We need the housing that joins the filter and pressure regulator of a compressed-air unit. Heights are from the port axis.

- Pipes: G1/2 left and right, faces 62 mm apart, 12 mm of full thread.
- Valve: 16 mm poppet closing upward on a 12 mm seat at −11, its 5.9 mm stem reaching +24. An M24×1.5 cap enters at −29.
- Diaphragm: 48 mm, seated at +25 under an M50×1.5 bonnet. A 3.2 mm tube senses outlet pressure.
- Bowl: 45 mm rim, O-ring at −32.7. Its guard has four lugs, 17 mm wide and 56 mm across, which turn 45° onto a 45° cone starting at −43.3 and pull down with 3,180 N. A 9 mm latch locks them. A 5 mm rib widens one lug; it keys the bowl and stops the turn at both ends.
- Outlet pressure: 8 mm gauge plug in front, G1/8 behind. Two M2 screws hold the gauge, 11.5 mm left and 10.5 mm below its plug, and as far right and above.
- Reverse flow: a 4 mm ball on a spring lets outlet air back to the bowl's side when the supply is vented. It enters at −29, 14.5 mm right of the valve's axis and 7 mm behind it, and a 5 mm bush is pressed in after it.
- Front cover: four hooks snap into 4 × 6 mm windows in the side walls, at ±20 and 5.5 mm behind the front face.
- Second module: right face, 24×2 O-ring, 20° bevelled clamps front and rear. Two M4 screws draw the clamps together; they run along the joint at ±22.5.

Supply 20 bar, outlet 12 bar, 0 to 50 °C. 20,000 a year.

Ports, valve, diaphragm and bowl meet in this housing, so it is full of ducts and pockets. I die cast it in aluminium A380 and machine seats, threads, bores and joint faces, mostly from 0.5 mm of stock. Pockets cored from front and rear leave a 4 mm web between them.

The inlet duct runs down beside the valve chamber. It breaks into its port near the end of the thread, which leaves about 12.6 mm of full thread.

The bowl's track is 56.4 mm across behind a 50.4 mm mouth. A straight core could not be drawn out of it, so it is turned. The lugs bear on about 4 × 17 × 2.8 = 190 mm², so 3,180 N gives 17 MPa.

The valve seat is a raised ring, faced after casting. The stem runs in a 6 mm bore above it. An 11.5 mm drilling leads from the seat to the outlet, and the sensing tube's hole opens there.

The model, in CadQuery:

```python
"""Regulator body."""

import cadquery as cq
from math import radians, tan

DRAFT, DEEP_DRAFT, CAST_DRAFT = 1, 0.55, 2
STOCK = 0.5  # on cast faces that are machined
PLAY = 0.2  # a side, between mouldings
POINT = tan(radians(31))  # a drill's cone, height over radius
PITCH, CORE_W = 62, 51
HALF = PITCH / 2
BASE_Z, BAND_Z, REG_TOP_Z, LUB_TOP_Z = -45, -31, 39, 31
POCKET_W, POCKET_Z, WEB, PORT_BOSS_D, BLOCK_Y = 43, -26, 4, 26, 11.2  # cored from front and rear
PORT_D = 20.955
PORT_THREAD = 14.6
PORT_DRILL = 19
PORT_DEPTH = 17.5
PORT_MOUTH = 22
PAD_W, PAD_H, GROOVE_H, GROOVE_DEPTHS = 46, 38, 9.3, (4.8, 3)  # the lower groove is the deeper one
FLANGE_Y, FLANGE_H, FLANGE_TIP, FLANGE_ANGLE = 26, 30, 1.8, 20
HOOK_Y, HOOK_Z, HOOK_WINDOW = 25.5, 20, (4, 6)
CEILING_Z, SEAL_BORE, SOCKET_D, SEAL_GROOVE_D, SEAL_Z = -29, 45.3, 50.4, 49, -32.7  # bowl socket
TRACK_D, TRACK_Z, TRACK_TOP, LUGS, LUG_W, STOP_W = 56.4, -43.3, -36, 4, 17, 5  # bayonet
TWIST, TRACK_RISE = 180 / LUGS, (TRACK_D - SOCKET_D) / 2  # the track's floor is a 45 degree cone
SOCKET_CHAMFER = 0.6
SOCKET = [(SOCKET_D / 2 + SOCKET_CHAMFER, BASE_Z), (SOCKET_D / 2, BASE_Z + SOCKET_CHAMFER), (SOCKET_D / 2, TRACK_TOP),
          (SEAL_BORE / 2 + 0.5, TRACK_TOP), (SEAL_BORE / 2, TRACK_TOP + 0.5), (SEAL_BORE / 2, CEILING_Z)]
JOINT_SEAT_D, JOINT_SEAT_DEPTH = 27.8, 1.6  # grips its O-ring by the rim
SEAT_Z, SEAT_D, SEAT_ROOF_Z, GUIDE_D, GUIDE_MOUTH, STROKE = -11, 12, 7, 6, 7.2, 3
GUIDE_CONE = GUIDE_MOUTH / 2 / tan(radians(30))  # leads the stem's O-ring in
DUCT_X, DUCT_T, DUCT_W, DUCT_TOP, DUCT_WALL = -14.4, 5.6, 26, -2, 2
CAP_THREAD = 24
CAP_PITCH = 1.5
CAP_THREAD_Z = -18
SENSE_X = 10
SENSE_D = 3.2
CHECK_X = 14.5
CHECK_Y = 7
CHECK_BORE = 5
CHECK_DEPTH = 14
CHECK_SEAT = 2.5
CHAMBER_Z = 20
CHAMBER_D = 42
LEDGE_Z = 25
RELIEF_D = 17
RELIEF_T = 1.5
BONNET_THREAD, BONNET_PITCH, BONNET_THREAD_L, BONNET_BORE, RELIEF_W = 50, 1.5, 8, 48.4, 3
LANDING_Z = LEDGE_Z - RELIEF_T - STROKE
LATCH_ANGLE = -74
LATCH_Z = -42
LATCH_W = 9
STOP_ANGLE = LATCH_ANGLE + 90 + TWIST / 2  # the rib beside the wide lug
GAUGE_SCREWS = [(-11.5, -10.5), (11.5, 10.5)]
GAUGE_SOCKET = 8
REAR_PORT_Y, REAR_PORT_D, REAR_PORT_PITCH = 27, 9.728, 0.907  # G1/8, ISO 228
UP = (0, 0, 1)
DOWN = (0, 0, -1)
BACK = (0, 1, 0)
FRONT = (0, -1, 0)
LEFT = (-1, 0, 0)
RIGHT = (1, 0, 0)
REGULATOR_HOLES = [
    dict(at=(HALF - PORT_DEPTH, 0, 0), along=LEFT, d=11.5, depth=11),  # outlet
    dict(at=(SENSE_X, 0, CHAMBER_Z), along=DOWN, d=3, depth=16.5, ream=SENSE_D - 0.05),  # sensing tube, 1/8 inch undersize reamer
    dict(at=(CHECK_X, CHECK_Y, CEILING_Z), along=UP, d=4.9, depth=CHECK_DEPTH, ream=CHECK_BORE),  # reverse-flow check
    dict(at=(CHECK_X, CHECK_Y, CEILING_Z), along=UP, d=CHECK_SEAT, depth=24),
    dict(at=(0, -HALF, 0), along=BACK, d=7.9, depth=20.5, ream=GAUGE_SOCKET, countersink=9),  # gauge
    dict(at=(0, -HALF, 0), along=BACK, d=3, depth=26),
    dict(at=(0, REAR_PORT_Y, 0), along=FRONT, d=8.8, depth=17, tap=REAR_PORT_D, pitch=REAR_PORT_PITCH, tap_depth=10),
    dict(at=(0, REAR_PORT_Y, 0), along=FRONT, d=3, depth=22),
    *[dict(at=(x, -HALF, z), along=BACK, d=1.6, depth=8, tap=2, tap_depth=6.5) for x, z in GAUGE_SCREWS],
]
TO_FRONT, TO_BACK, TO_RIGHT, TO_LEFT = [
    cq.Location(cq.Plane(origin=(0, 0, 0), xDir=x_dir, normal=normal))
    for x_dir, normal in ((RIGHT, FRONT), (LEFT, BACK), (BACK, RIGHT), (FRONT, LEFT))
]  # z points that way, y up


def lean(length, angle=DEEP_DRAFT):
    return abs(length) * tan(radians(angle))


def placed(feature, *places):
    """Copies of a feature, one at each place."""
    return cq.Workplane().newObject([feature.val().moved(place) for place in places]).combine()


def polar(radius, angle):
    """A place on a circle about z, x pointing outward."""
    return cq.Location((0, 0, 0), (0, 0, 1), angle) * cq.Location((radius, 0, 0))


def turned(*outline):
    """Revolves an outline of (r, z) about z."""
    return cq.Workplane("XZ").polyline(outline).close().revolve(360, (0, 0, 0), (0, 1, 0))


def peg(d, start, end, taper=0):
    """A round boss or hole along z, d across at its start and narrowing toward its end."""
    return turned((0, start), (d / 2, start), (d / 2 - lean(end - start, taper), end), (0, end))


def pad(w, h, start, end, taper=0, corner=0):
    """A rectangular boss or pocket along z, w by h at its start and narrowing toward its end."""
    section = cq.Sketch().rect(w, h)
    if corner:
        section = section.vertices().fillet(corner)
    feature = cq.Workplane("XY").placeSketch(section).extrude(abs(end - start), taper=taper)
    if end < start:
        feature = feature.rotate((0, 0, 0), (1, 0, 0), 180)
    return feature.translate((0, 0, start))


def drilling(hole):
    r, depth = hole.get("ream", hole["d"]) / 2, hole["depth"]
    bore = turned((0, 0), (r, 0), (r, depth), (0, depth + r * POINT))
    if "countersink" in hole:
        bore = bore.union(turned((0, 0), (hole["countersink"] / 2, 0), (0, hole["countersink"] / 2)))
    if "tap" in hole:
        bore = bore.union(peg(hole["tap"], 0, hole["tap_depth"]))
    return placed(bore, cq.Location(cq.Plane(origin=hole["at"], normal=hole["along"])))


def flank(y):
    """Thickness of a joint flange at y."""
    return FLANGE_TIP + (FLANGE_Y - y) * tan(radians(FLANGE_ANGLE))


def socket_core():
    """The bowl socket as cast, with the notches for lugs and latch. One notch is wider: it keys the bowl, and its ends stop the turn."""
    notch_top = TRACK_Z + TRACK_RISE + 1
    lug = pad(16, LUG_W + 1.2, BASE_Z, notch_top, CAST_DRAFT)
    stop = pad(16, STOP_W + PLAY / 2, BASE_Z, notch_top, CAST_DRAFT)
    notches = (
        placed(lug, *[polar(TRACK_D / 2, LATCH_ANGLE + i * 360 / LUGS) for i in range(LUGS)])
        .union(placed(stop, polar(TRACK_D / 2, STOP_ANGLE - TWIST), polar(TRACK_D / 2, STOP_ANGLE)))
        .intersect(peg(TRACK_D + 0.6, BASE_Z, CEILING_Z, CAST_DRAFT))
    )
    corner = cq.Sketch().polygon([(29, 9.5), (29, 29), (14, 29), (24.5, 23.5), (29, 9.5)]).vertices().fillet(0.8)
    corners = (  # the corners are cored out
        cq.Workplane("XY", origin=(0, 0, BASE_Z))
        .placeSketch(corner)
        .extrude(BAND_Z - BASE_Z - 2.5, taper=CAST_DRAFT)
        .mirror("XZ", union=True)
        .mirror("YZ", union=True)
    )
    latch = pad(10, LATCH_W + 3 * PLAY, BASE_Z, LATCH_Z, CAST_DRAFT)
    return (
        peg(SOCKET_D - STOCK, BASE_Z, TRACK_TOP - STOCK, CAST_DRAFT)
        .union(peg(SEAL_BORE - STOCK, TRACK_TOP - STOCK, CEILING_Z, CAST_DRAFT))
        .union(notches)
        .union(corners)
        .union(placed(latch, polar(HALF, LATCH_ANGLE)))
    )


def hook_windows():
    window = pad(*HOOK_WINDOW, CORE_W / 2 + STOCK, POCKET_W / 2 - 1, CAST_DRAFT)
    corners = [(x, y, 0) for x in (-HOOK_Y, HOOK_Y) for y in (-HOOK_Z, HOOK_Z)]
    return placed(window, *[side * cq.Location(corner) for side in (TO_RIGHT, TO_LEFT) for corner in corners])


def groove(outline, depth, face):
    """A groove in the right-hand face, narrowing toward its floor."""
    mouth = cq.Wire.makePolygon(outline, close=True)
    floor = mouth.offset2D(-lean(depth, CAST_DRAFT), "intersection")[0]
    cutter = cq.Solid.makeLoft(
        [floor.moved(cq.Location((0, 0, face - depth))), mouth.moved(cq.Location((0, 0, face)))], True
    )
    return placed(cq.Workplane(obj=cutter), TO_RIGHT)


def joint_side(face):
    """The pad, flange and grooves of the right-hand joint face."""
    pad_block = pad(PAD_W, PITCH + 3.6, CORE_W / 2 - 1, face, CAST_DRAFT, corner=1.5).translate((0, -2, 0))
    flange = (
        cq.Workplane("XY")
        .polyline([(face, -FLANGE_Y), (face, FLANGE_Y), *[(HALF - flank(abs(y)), y) for y in (FLANGE_Y, 20, -20, -FLANGE_Y)]])
        .close()
        .extrude(FLANGE_H / 2, both=True)
    )
    # grooves for the tie screws, under hooked rails
    low, high = PAD_H / 2, PAD_H / 2 + GROOVE_H
    upper = [(-25, low), (25, low), (25, high - 2), (20, high - 2), (18.5, high), (-18.5, high), (-20, high - 2), (-25, high - 2)]
    lower = [(-25, -low), (-25, 2 - high), (-20, 2 - high), (-18.5, -high), (18.5, -high), (20, 2 - high), (25, 2 - high), (25, -low),
             (-13, -low), (-13, 1.5 - low), (-19, 1.5 - low), (-19, -low)]  # key notch
    side = placed(pad_block, TO_RIGHT).union(flange)
    for outline, depth in zip((lower, upper), GROOVE_DEPTHS):
        side = side.cut(groove(outline, depth + STOCK, face))
    return side


def body_shell(top, roof, waist):
    """The casting's main form: band, joint faces, cored pockets, port bosses and hook windows."""
    face = HALF + STOCK
    x, crown = CORE_W / 2, CORE_W / 2 + lean(HALF, DRAFT)
    core = (
        cq.Workplane("XY", origin=(0, 0, BAND_Z))
        .polyline([(x, -HALF), (crown, 0), (x, HALF), (-x, HALF), (-crown, 0), (-x, -HALF)])
        .close()
        .extrude(top - BAND_Z)
    )
    side = joint_side(face)
    pocket = pad(POCKET_W, top - roof - POCKET_Z, HALF, WEB / 2, CAST_DRAFT, corner=2).translate((0, (top - roof + POCKET_Z) / 2, 0))
    recess = pad(POCKET_W + 4, FLANGE_H, HALF, WEB / 2, DRAFT, corner=1.5)
    # the floor steps down round the bowl socket
    step = pad(POCKET_W + 4, 6, HALF, 15.5, CAST_DRAFT, corner=1).translate((0, POCKET_Z - 1, 0))
    steps = placed(step, TO_FRONT, TO_BACK).cut(peg(SEAL_BORE + 9, BAND_Z, 0))
    port_boss = turned((0, 0), (waist / 2, 0), (waist / 2, 8), (PORT_BOSS_D / 2, 11), (PORT_BOSS_D / 2, x), (0, x))
    return (
        pad(2 * face, PITCH, BASE_Z, BAND_Z)
        .union(core)
        .union(side)
        .union(side.rotate((0, 0, 0), (0, 0, 1), 180))
        .cut(placed(pocket, TO_FRONT, TO_BACK))
        .cut(placed(recess, TO_FRONT, TO_BACK))
        .cut(steps)
        .union(placed(port_boss, TO_RIGHT, TO_LEFT))
        .cut(hook_windows())
    )


def port_cores():
    return placed(peg(PORT_DRILL - STOCK, HALF + STOCK, HALF - PORT_DEPTH + STOCK, CAST_DRAFT), TO_RIGHT, TO_LEFT)


def common_cuts():
    """What is machined at the joint faces, G1/2 ports and bowl socket."""
    port = (
        pad(2 * PITCH, 2 * PITCH, HALF, PITCH)
        .union(peg(PORT_DRILL, HALF, HALF - PORT_DEPTH))
        .union(peg(PORT_D, HALF, HALF - PORT_THREAD))
        .union(turned((0, HALF), (PORT_MOUTH / 2, HALF), (0, HALF - PORT_MOUTH / 2)))
    )
    track = turned((0, TRACK_Z), (SOCKET_D / 2, TRACK_Z), (TRACK_D / 2, TRACK_Z + TRACK_RISE), (TRACK_D / 2, TRACK_TOP), (0, TRACK_TOP))
    return (
        placed(port, TO_RIGHT, TO_LEFT)
        .union(turned((0, BASE_Z), *SOCKET, (0, CEILING_Z)))
        .union(track)
        .union(peg(SEAL_GROOVE_D, SEAL_Z - RELIEF_W / 2, SEAL_Z + RELIEF_W / 2))
    )


def valve_core():
    """Inlet duct, valve chamber and raised seat as cast. The duct wraps round the chamber and meets the port at the end of its thread"""
    r, z = (CAP_THREAD - CAP_PITCH - STOCK) / 2, SEAT_Z - STOCK
    return (
        pad(DUCT_T, DUCT_W, CEILING_Z, DUCT_TOP, DRAFT, corner=1.5)
        .translate((DUCT_X, 0, 0))
        .cut(peg(CAP_THREAD + 2 * DUCT_WALL, CEILING_Z, DUCT_TOP, -DRAFT))
        .union(turned((0, CEILING_Z), (r, CEILING_Z), (r - 0.7, SEAT_Z + 1.2), (7.8, SEAT_Z + 1.2), (7, z), (0, z)))
        .union(peg(SEAT_D - STOCK, z, SEAT_ROOF_Z - STOCK, CAST_DRAFT))
    )


def regulator_casting():
    casting = (
        body_shell(REG_TOP_Z, roof=4, waist=17)
        .union(peg(PITCH - 1, LUB_TOP_Z - 2, REG_TOP_Z))
        .union(turned(
            (0, CEILING_Z), (14.5, CEILING_Z), (14.5, SEAT_Z + 3), (9, SEAT_Z + 4.5), (9, SEAT_ROOF_Z + 1), (6, SEAT_ROOF_Z + 3.5),
            (6, CHAMBER_Z - 4), (23.5, CHAMBER_Z - 3), (27, LEDGE_Z - 2), (27, LEDGE_Z + 3), (30.5, LUB_TOP_Z - 2), (0, LUB_TOP_Z - 2)))
    )
    for x, top in ((DUCT_X, DUCT_TOP + 3.5), (DUCT_X - 3, -FLANGE_H / 2)):  # round the inlet duct, and on to the side wall
        block = pad(DUCT_T + 6, top - CEILING_Z, 0, DUCT_W / 2 + 3, CAST_DRAFT)
        casting = casting.union(placed(block, TO_FRONT, TO_BACK).translate((x, 0, (CEILING_Z + top) / 2)))
    casting = casting.union(peg(7, 0, CHAMBER_Z).translate((SENSE_X, 0, 0)))

    # Metal round a check valve
    check_rib = placed(pad(8.6, -CEILING_Z - 2, 0, BLOCK_Y, CAST_DRAFT), TO_BACK)
    check_core = peg(CHECK_BORE - 0.7, CEILING_Z, CEILING_Z + CHECK_DEPTH - 1, CAST_DRAFT)
    casting = (
        casting.union(check_rib.translate((CHECK_X, 0, CEILING_Z / 2 - 1)))
        .cut(check_core.translate((CHECK_X, CHECK_Y, 0)))
    )

    screw_bosses = placed(peg(7.5, 0, HALF, CAST_DRAFT), *[TO_FRONT * cq.Location((x, z, 0)) for x, z in GAUGE_SCREWS])
    return (
        casting.union(placed(peg(13.5, 0, HALF, DRAFT), TO_FRONT))
        .cut(placed(peg(GAUGE_SOCKET - 0.8, HALF, HALF - 20, CAST_DRAFT), TO_FRONT))
        .union(screw_bosses)
        .union(placed(peg(16, 0, REAR_PORT_Y, DRAFT), TO_BACK))
        .cut(placed(peg(8.2, REAR_PORT_Y, REAR_PORT_Y - 16, CAST_DRAFT), TO_BACK))
        .cut(socket_core())
        .cut(port_cores())
        .cut(valve_core())
        .cut(peg(BONNET_BORE - STOCK, REG_TOP_Z, LEDGE_Z + STOCK, CAST_DRAFT))
        .cut(peg(CHAMBER_D, LEDGE_Z + STOCK, CHAMBER_Z, 2 * CAST_DRAFT))
        .union(peg(RELIEF_D - 1.5, CHAMBER_Z, LANDING_Z, 2 * CAST_DRAFT))
        .cut(peg(GUIDE_D - 0.8, LANDING_Z, SEAT_ROOF_Z + 2, CAST_DRAFT))
    )


thread_end = REG_TOP_Z - BONNET_THREAD_L
body = (
    regulator_casting()
    .cut(common_cuts())
    .cut(peg(CAP_THREAD, CEILING_Z, CAP_THREAD_Z))
    .cut(peg(CAP_THREAD - CAP_PITCH, CEILING_Z, SEAT_Z))
    .cut(peg(SEAT_D, SEAT_Z, SEAT_ROOF_Z))
    .cut(peg(GUIDE_D, SEAT_ROOF_Z, LANDING_Z))
    .cut(turned((0, SEAT_ROOF_Z), (GUIDE_MOUTH / 2, SEAT_ROOF_Z), (0, SEAT_ROOF_Z + GUIDE_CONE)))
    .cut(peg(BONNET_BORE, REG_TOP_Z, LEDGE_Z))
    .cut(peg(BONNET_THREAD + 2 * PLAY, REG_TOP_Z, REG_TOP_Z - BONNET_PITCH))
    .cut(peg(BONNET_THREAD, REG_TOP_Z, thread_end))
    .cut(peg(BONNET_THREAD + 2 * PLAY, thread_end, thread_end - RELIEF_W))
    .cut(placed(peg(JOINT_SEAT_D, HALF, HALF - JOINT_SEAT_DEPTH), TO_RIGHT))
)
for hole in REGULATOR_HOLES:
    body = body.cut(drilling(hole))

result = body
```
